A spring balancer pulls on a robot's arm through a sliding rod. Design the part that guides this rod in the nose of the balancer housing. Distances are in mm along the rod, from the nose face; inward is negative.

- Housing: bore 100, 39 deep, in a face 168 across with six M8 threads on a 124 circle.
- Rod: 54.94 diameter, sliding 154 in two dry plain bushes, 55 × 60 × 40 each.
- The rod's end fitting has a neck 56 × 56. At rest it reaches 25 inside the nose face.
- Inside, a spring leaves 124 clear, and the piston comes to −290.
- Side force at the end fitting: allow 1 kN, up to 234 in front of the face.
- Workshop dust and splashes on the front.
- One per balancer, 1,500 a year.

The side force acts far in front of the guide, so the two bushes should stand well apart. Their centres lie at −62 and −170 mm. At full stroke the front one carries 1 × (296 + 108) / 108 = 3.7 kN, which is 3,700 / (55 × 40) = 1.7 MPa.

The sleeve therefore reaches 190 mm inward, still 100 mm short of the piston. Its body is 76 mm across, well clear of the spring. Between the bushes the bore is 57 mm, so the rod touches only the bushes and, in front of them, a wiper.

The neck of the end fitting measures 79 mm over its corners. A mouth 84 mm wide and 32 mm deep below the nose face takes it, with 7 mm left at the bottom.

A mouth that opened straight onto the front bush would let dust and splashes in, and grit would wear the dry lining and the rod. The floor of the mouth therefore has a pocket 65 mm wide and 10 mm deep for a press-in rod wiper, 55 × 65 × 7 mm with a lip 3 mm higher. The wiper goes in after the front bush, lip outward, and ends level with the floor, so the neck keeps its 7 mm. The pocket sets the front bush 10 mm further in, which adds only 0.3 kN to its load.

A 99.96 mm pilot centres the sleeve. Its 148 mm flange is 14 mm thick, and six counterbores bring the M8 heads flush. Everything is round, so it is turned from continuous-cast ductile iron bar.

The model, in build123d:

```python
"""Guide sleeve."""

import math
from collections import namedtuple
from build123d import *

FRONT = (1, 0, 0)
REAR = (-1, 0, 0)
LEFT = (0, 1, 0)
UP = (0, 0, 1)
DOWN = (0, 0, -1)
CLEARANCE = {4: 4.5, 5: 5.5, 6: 6.6, 8: 9, 10: 11, 12: 13.5, 16: 17.5}
CAP_HEAD = {4: (7, 3), 5: (8.5, 4), 6: (10, 5), 8: (13, 6), 10: (16, 8), 12: (18, 10), 16: (24, 14)}  # ISO 4762: head, key
STOCK = 4  # on every machined face of a casting
LEAD_IN, EDGE_BREAK = 0.8, 0.5
DRILL_POINT = 140
SLIP = 0.04  # play of a spigot, taken off the shaft
Flat = namedtuple("Flat", "way level outline band", defaults=[None])  # a milled face; band: metal lies only so far inside the outline
Bore = namedtuple("Bore", "way at d depth opening fit lead_in", defaults=[0, True, True])  # opening: the hole in its floor
Holes = namedtuple("Holes", "way points d depth pitch through reamed", defaults=[0, False, False])  # with a pitch they are tapped
Sinks = namedtuple("Sinks", "way points d height")  # spot faces and counterbores, from their floors
Breaks = namedtuple("Breaks", "way level outlines mouths", defaults=[False])  # edges that a hand meets are chamfered: round a face, or round the mouths in it
Screws = namedtuple("Screws", "size length grip way points")  # points lie on the tapped face
Ring = namedtuple("Ring", "bore outer width")  # a bearing, seal, bush or nut


def polar(radius, angle, centre=(0, 0)):
    return centre[0] + radius * math.cos(math.radians(angle)), centre[1] + radius * math.sin(math.radians(angle))


def circle_of(count, radius, start=0, centre=(0, 0)):
    return [polar(radius, start + 360 * k / count, centre) for k in range(count)]


def on_z(z, points):
    return [(u, v, z) for u, v in points]


def inset(outline, by):
    """A convex, anticlockwise outline, moved inward."""
    moved = []
    for before, corner, after in zip(outline[-1:] + outline, outline, outline[1:] + outline[:1]):
        here = Vector(corner[:2])
        a, b = (here - Vector(before[:2])).normalized(), (Vector(after[:2]) - here).normalized()
        point = here + Vector(-a.Y - b.Y, a.X + b.X) * (by / (1 + a.dot(b)))
        moved.append((point.X, point.Y, max(corner[2] - by, 4)))
    return moved


def seat(at, way, across=None):
    """The place of a piece whose own z points along way."""
    return Location(Plane(at, x_dir=across or (LEFT if abs(way[0]) > 0.5 else FRONT), z_dir=way))


def shifted(point, way, by):
    return tuple(p + w * by for p, w in zip(point, way))


def heads(screws):
    return [shifted(p, screws.way, screws.grip) for p in screws.points]


def cleared(screws, from_joint=False):
    if from_joint:
        return Holes(tuple(-w + 0 for w in screws.way), screws.points, CLEARANCE[screws.size], screws.grip, through=True)
    return Holes(screws.way, heads(screws), CLEARANCE[screws.size], screws.grip, through=True)


def sunk(screws, height):
    return Sinks(screws.way, heads(screws), CAP_HEAD[screws.size][0] + 2, height)


ROD_BUSH, SLEEVE_PILOT, SLEEVE_FLANGE, SLEEVE_LENGTH, SLEEVE_MOUTH = Ring(55, 60, 40), 100, (148, 14), 190, (84, 46)
WIPER_POCKET = (65, 10)  # in the mouth's floor, for a press-in rod wiper 55 x 65 x 7 with a lip 3 higher
SLEEVE_SCREWS = Screws(8, 20, 6, UP, on_z(0, circle_of(6, 62)))
CUT = Mode.SUBTRACT


def across(axis, level=0):
    """The sketch plane square to an axis: u and v are the other two axes, in the order x, y, z."""
    return {"x": Plane.YZ.offset(level), "y": Plane.XZ.offset(-level), "z": Plane.XY.offset(level)}[axis]


def rounded_corners(outline):
    """Each corner as the start, middle and end of its arc, and the arc's centre."""
    for before, corner, after in zip(outline[-1:] + outline, outline, outline[1:] + outline[:1]):
        here, radius = Vector(corner[:2]), corner[2] if len(corner) > 2 else 0
        a, b = (Vector(before[:2]) - here).normalized(), (Vector(after[:2]) - here).normalized()
        if not radius:
            yield here, None, here, None
            continue
        half = math.acos(a.dot(b)) / 2
        centre = here + (a + b).normalized() * (radius / math.sin(half))
        yield here + a * (radius / math.tan(half)), centre - (a + b).normalized() * radius, here + b * (radius / math.tan(half)), centre


def sketch(outline, plane=Plane.XY):
    with BuildSketch(plane) as drawn:
        if len(outline) == 1:
            with Locations(outline[0][:2]):
                Circle(outline[0][2])
        else:
            corners = list(rounded_corners(outline))
            with BuildLine():
                for (start, middle, end, _), following in zip(corners, corners[1:] + corners[:1]):
                    if middle is not None:
                        ThreePointArc(start, middle, end)
                    Line(end, following[0])
            make_face()
    return drawn.sketch


def prism(axis, outline, start, end, mode=Mode.ADD, edges=(0, 0), place=Location()):
    """An outline extruded along an axis; edges: the radii round its two ends."""
    with BuildPart() as block:
        extrude(sketch(outline, across(axis, start)), amount=end - start, dir={"x": FRONT, "y": LEFT, "z": UP}[axis])
        for level, radius in zip((start, end), edges):
            if radius:
                fillet(block.edges().filter_by_position({"x": Axis.X, "y": Axis.Y, "z": Axis.Z}[axis], level - 0.01, level + 0.01), radius)
    add(place * block.part, mode=mode)


def turned(axis, profile, centre=(0, 0), mode=Mode.ADD):
    """A profile of (radius, height) revolved about an axis through centre."""
    way, out = {"x": (FRONT, DOWN), "y": (LEFT, DOWN), "z": (UP, REAR)}[axis]
    origin = across(axis).from_local_coords(centre)
    revolve(sketch(profile, Plane(origin, x_dir=out, z_dir=Vector(out).cross(Vector(way)))), Axis(origin, way), mode=mode)


def lofted(axis, sections, mode=Mode.ADD, ruled=False):
    """A body through (level, outline) sections."""
    loft([sketch(outline, across(axis, level)) for level, outline in sections], ruled=ruled, mode=mode)


def round_tool(profile):
    with BuildPart() as tool:
        turned("z", profile)
    return tool.part


def drilled(holes):
    """Diameter and depth of the drill that goes before a tap or reamer."""
    d = round(holes.d - holes.pitch + 0.01, 1) if holes.pitch else holes.d - 0.2 * holes.reamed
    return d, holes.depth + (0 if holes.through else math.ceil(2 * holes.pitch) + 2 * holes.reamed)


def axis_of(way):
    return "xyz"[[abs(w) for w in way].index(1)]


def edge_break(cut, outline):
    """What the chamfer takes off along one outline."""
    axis, c = axis_of(cut.way), EDGE_BREAK
    if len(outline) == 1:
        (*centre, r), air = outline[0], -c if cut.mouths else c
        return seat(across(axis, cut.level).from_local_coords(tuple(centre)), cut.way) * round_tool([(r - 2 * air, c), (r + air, c), (r + air, -2 * c)])
    high, low = (cut.level + sum(cut.way) * rise for rise in (c, -2 * c))
    with BuildPart() as ring:
        prism(axis, inset(outline, -2 * c), low, high)
        lofted(axis, [(low, inset(outline, -c)), (high, inset(outline, 2 * c))], CUT, ruled=True)
    return ring.part


def cut_shapes(cut):
    if isinstance(cut, Breaks):
        return [edge_break(cut, outline) for outline in cut.outlines]
    if isinstance(cut, Flat):
        with BuildPart() as slab:
            prism(axis_of(cut.way), cut.outline, cut.level, cut.level + sum(cut.way) * (STOCK + 0.5))
        return [slab.part]
    r = cut.d / 2
    if isinstance(cut, Bore):
        depth = cut.depth + (0.5 if cut.opening == cut.d else 0)
        mouth = [(r + LEAD_IN, 0), (r, -LEAD_IN)] if cut.fit and cut.lead_in else [(r, 0)]
        return [seat(cut.at, cut.way) * round_tool([(0, 0), *mouth, (r, -depth), (0, -depth)])]
    if isinstance(cut, Sinks):
        profile = [(0, cut.height), (r, cut.height), (r, 0), (0, 0)]
    elif cut.through:
        profile = [(0, 0), (r, 0), (r, -cut.depth - 0.5), (0, -cut.depth - 0.5)]
    else:
        d, depth = drilled(cut)
        point = d / 2 / math.tan(math.radians(DRILL_POINT / 2)) * (d <= 25)
        profile = [(0, 0), (r, 0), (r, -cut.depth), *[(d / 2, -cut.depth), (d / 2, -depth)] * (d < cut.d), (0, -depth - point)]
    tool = round_tool(profile)
    return [seat(point, cut.way) * tool for point in cut.points]


def machine(cuts):
    """Faces first, then bores, spot faces, holes and edges."""
    for kind in (Flat, Bore, Sinks, Holes, Breaks):
        if shapes := [shape for cut in cuts if isinstance(cut, kind) for shape in cut_shapes(cut)]:
            add(shapes, mode=CUT)


BORED_FROM = 20


def stepped(steps, bores=(), edge=LEAD_IN):
    """The outer and inner contours of a turned piece from (diameter, from, to); every free edge is chamfered."""
    def contour(rows, side):
        points = []
        for k, (d, z0, z1) in enumerate(rows):
            free = [(side > 0 or d >= BORED_FROM) and (not 0 <= n < len(rows) or side * (d - rows[n][0]) > 2 * edge + 1) for n in (k - 1, k + 1)]
            points += [(d / 2 - side * edge, z0), (d / 2, z0 + edge)] if free[0] else [(d / 2, z0)]
            points += [(d / 2, z1 - edge), (d / 2 - side * edge, z1)] if free[1] else [(d / 2, z1)]
        return points
    return contour(steps, 1), contour(bores or [(0, steps[0][1], steps[-1][2])], -1)


def shaft(steps, bores=(), edge=LEAD_IN):
    outer, inner = stepped(steps, bores, edge)
    turned("z", outer + inner[::-1])


FRONT_BUSH_Z = SLEEVE_FLANGE[1] - SLEEVE_MOUTH[1] - WIPER_POCKET[1] - ROD_BUSH.width
SLEEVE_STEPS = ([(76, -SLEEVE_LENGTH, -56), (SLEEVE_PILOT - SLIP, -56, 0), (SLEEVE_FLANGE[0], 0, SLEEVE_FLANGE[1])],
                [(ROD_BUSH.outer, -SLEEVE_LENGTH, ROD_BUSH.width - SLEEVE_LENGTH), (57, ROD_BUSH.width - SLEEVE_LENGTH, FRONT_BUSH_Z),
                 (ROD_BUSH.outer, FRONT_BUSH_Z, FRONT_BUSH_Z + ROD_BUSH.width), (WIPER_POCKET[0], FRONT_BUSH_Z + ROD_BUSH.width, SLEEVE_FLANGE[1] - SLEEVE_MOUTH[1]),
                 (SLEEVE_MOUTH[0], SLEEVE_FLANGE[1] - SLEEVE_MOUTH[1], SLEEVE_FLANGE[1])])
SLEEVE_CUTS = [sunk(SLEEVE_SCREWS, 9), cleared(SLEEVE_SCREWS)]

with BuildPart() as part:
    shaft(*SLEEVE_STEPS)
    machine(SLEEVE_CUTS)

result = part.part
```
